- Joins a tailstock's spindle to the faceplate that carries the work.
- Datum: the turning axis. Spindle flange: 199.85 mm across, eight M16 threads on a 160 mm circle, 29 mm deep.
- Faceplate: 530 mm wide, held by eight M20 screws on a 370 mm circle and centred by a 20 mm pin.
- The faceplate is changed without touching the spindle.
- A sprung earth brush, 32 mm across, rubs on the back at 175 mm radius and takes the welding current round the bearings.
- A fixed guard surrounds the part with a 512 mm opening. The gap must keep fingers out.
- Work load: 9.8 kN, about 300 mm in front.
- 12 a year.

The brush decides more here than the load. Its track covers radii from 159 to 191 mm, and the M20 circle lies at 185 mm, right over it. The M20 holes are therefore blind: 31 mm of thread and 38.5 mm of drilling in a 49 mm disc, so the track behind stays whole.

The disc is S235, plasma-cut from 50 mm plate, ground on both faces and drilled. At 500 mm across it leaves a 6 mm gap in the guard.

A 200 mm recess, 4 mm deep, centres it on the spindle flange. The eight M16 screws are sunk 17 mm, so the faceplate lies flat over them and comes off alone. A 20 mm hole takes its centring pin.

The hub weighs about 73 kg, so four M10 threads take lifting eyes. They lie inside the brush's track.

The part in build123d (millimetres):

```python
"""Tail hub."""

import math
from collections import namedtuple
from build123d import *

LEAD_IN = 0.5
GRIND = 0.5  # off each face of a ground plate
GROUND_30, GROUND_40, GROUND_50 = (t - 2 * GRIND for t in (30, 40, 50))
PITCH = {3: 0.5, 4: 0.7, 5: 0.8, 6: 1, 8: 1.25, 10: 1.5, 12: 1.75, 14: 1, 16: 2, 20: 2.5, 22: 1, 24: 3, 32: 1.5}
TAP_DRILL = {3: 2.5, 4: 3.3, 5: 4.2, 6: 5, 8: 6.8, 10: 8.5, 12: 10.2, 14: 13, 16: 14, 20: 17.5, 24: 21}
CLEARANCE = {3: 3.4, 4: 4.5, 5: 5.5, 6: 6.6, 8: 9, 10: 11, 12: 13.5, 16: 17.5, 20: 22, 24: 25}
COUNTERBORE = {4: 8, 5: 10, 6: 11, 8: 15, 10: 20, 12: 20, 16: 26}
CARTRIDGE_D = 200
SPINDLE_PCD = 160
HUB_D, HUB_RECESS, HUB_LIFT_PCD = 500, 4, 270
FACEPLATE_PCD = 370
Z = Vector(0, 0, 1)
ON_FLOOR = (Align.CENTER, Align.CENTER, Align.MIN)
CUT = Mode.SUBTRACT
FLIP = Rot(180, 0, 0)


def point(place, *at):
    return (place * Pos(Vector(*at))).position


def heading(place, way=Z):
    return point(place, way) - place.position


def polar(radius, degrees):
    return radius * math.cos(math.radians(degrees)), radius * math.sin(math.radians(degrees))


def circle_of(pcd, count, z=0, start=None):
    start = 180 / count if start is None else start
    return [Vector(*polar(pcd / 2, start + 360 * k / count), z) for k in range(count)]


def outline(corners):
    """A face through corners (x, y) or (x, y, radius)."""
    spots, runs = [Vector(c[0], c[1]) for c in corners], []
    for k, corner in enumerate(corners):
        at, radius = spots[k], corner[2] if len(corner) > 2 else 0
        back, on = (spots[k - 1] - at).normalized(), (spots[(k + 1) % len(spots)] - at).normalized()
        half = math.radians(back.get_angle(on)) / 2
        reach = radius / math.tan(half)
        runs.append([at + back * reach, at + (back + on).normalized() * (radius / math.sin(half) - radius), at + on * reach] if radius else [at])
    return closed(runs)


def closed(runs):
    """A face from single points and three-point arcs, joined by straight lines."""
    edges = []
    for run, following in zip(runs, runs[1:] + runs[:1]):
        edges += [Edge.make_three_point_arc(*run)] if len(run) == 3 else []
        edges += [Edge.make_line(run[-1], following[0])] if (run[-1] - following[0]).length > 1e-6 else []
    face = Face(Wire(edges))
    return face if face.normal_at().Z > 0 else -face


def slab(face, z0, z1, at=Location(), mode=Mode.ADD):
    extrude(at * Pos(0, 0, z0) * face, amount=z1 - z0, dir=heading(at), mode=mode)


def rod(d, z0, z1, at=Location(), mode=Mode.ADD):
    slab(Face(Wire.make_circle(d / 2)), z0, z1, at, mode)


def turned(profile, at=Location(), mode=Mode.ADD):
    """Revolves corners (diameter, z) or (diameter, z, radius) about z."""
    revolve(at * Rot(90, 0, 0) * outline([(c[0] / 2, *c[1:]) for c in profile]), Axis(at.position, heading(at)), mode=mode)


class Holes(namedtuple("Holes", "points d depth way thread screw sink reamed sink_d", defaults=(-Z, 0, 0, 0, False, 0))):
    """Like holes: their mouths, drill, depth and direction; the depth of a thread or counterbore, and the screw that it is for."""

    def at(self, place):
        return self._replace(points=[point(place, p) for p in self.points], way=heading(place, self.way))


class Bore(namedtuple("Bore", "place steps")):
    """A stepped bore below the xy plane of its place: steps of (diameter, depth), the widest first. One with a third entry is only a clearance, and has no lead-in."""


def clear(points, screw, depth, way=-Z, sink=0, sink_d=0):
    return Holes(points, CLEARANCE[screw], depth, way, screw=screw, sink=sink, sink_d=sink_d or COUNTERBORE.get(screw))


def tapped(points, screw, depth, way=-Z):
    return Holes(points, TAP_DRILL[screw], depth, way, depth, screw)


def blind(points, screw, depth, way=-Z):
    return Holes(points, TAP_DRILL[screw], depth + 3 * PITCH[screw], way, depth, screw)


def reamed(points, d, depth, way=-Z):
    return Holes(points, d, depth, way, reamed=True)


def drill(*patterns):
    for holes in patterns:
        cuts = [(holes.d, holes.depth)] * (holes.depth > holes.thread) + [(holes.screw, holes.thread), (holes.sink_d, holes.sink)]
        with Locations(*[Plane(p, z_dir=holes.way) for p in holes.points]):
            for d, depth in cuts:
                if depth:
                    Cylinder(d / 2, depth, align=ON_FLOOR, mode=CUT)


def bore(*bores):
    for place, steps in bores:
        profile, top = [(0, 0)], 0
        for d, depth, *plain in steps:
            profile += [(d, -top), (d, -depth)] if plain else [(d + 2 * LEAD_IN, -top), (d, -top - LEAD_IN), (d, -depth)]
            top = depth
        turned(profile + [(0, -top)], place, CUT)


DOWEL_SEAT = 20  # the blind hole takes half of the faceplate's 40 mm centring pin
HUB_HOLES = [blind(circle_of(FACEPLATE_PCD, 8, GROUND_50), 20, 31), reamed([Vector(0, 0, GROUND_50)], 20, DOWEL_SEAT)]
HUB_LIFT_THREADS = tapped(circle_of(HUB_LIFT_PCD, 4, GROUND_50), 10, GROUND_50)  # for lifting eyes
TAIL_HUB_SCREWS = clear(circle_of(SPINDLE_PCD, 8, GROUND_50), 16, GROUND_50, sink=17)
TAIL_HUB_SEAT = Bore(FLIP, [(CARTRIDGE_D, HUB_RECESS)])

with BuildPart() as hub:
    rod(HUB_D, 0, GROUND_50)
    bore(TAIL_HUB_SEAT)
    drill(*HUB_HOLES, HUB_LIFT_THREADS, TAIL_HUB_SCREWS)

result = hub.part
```
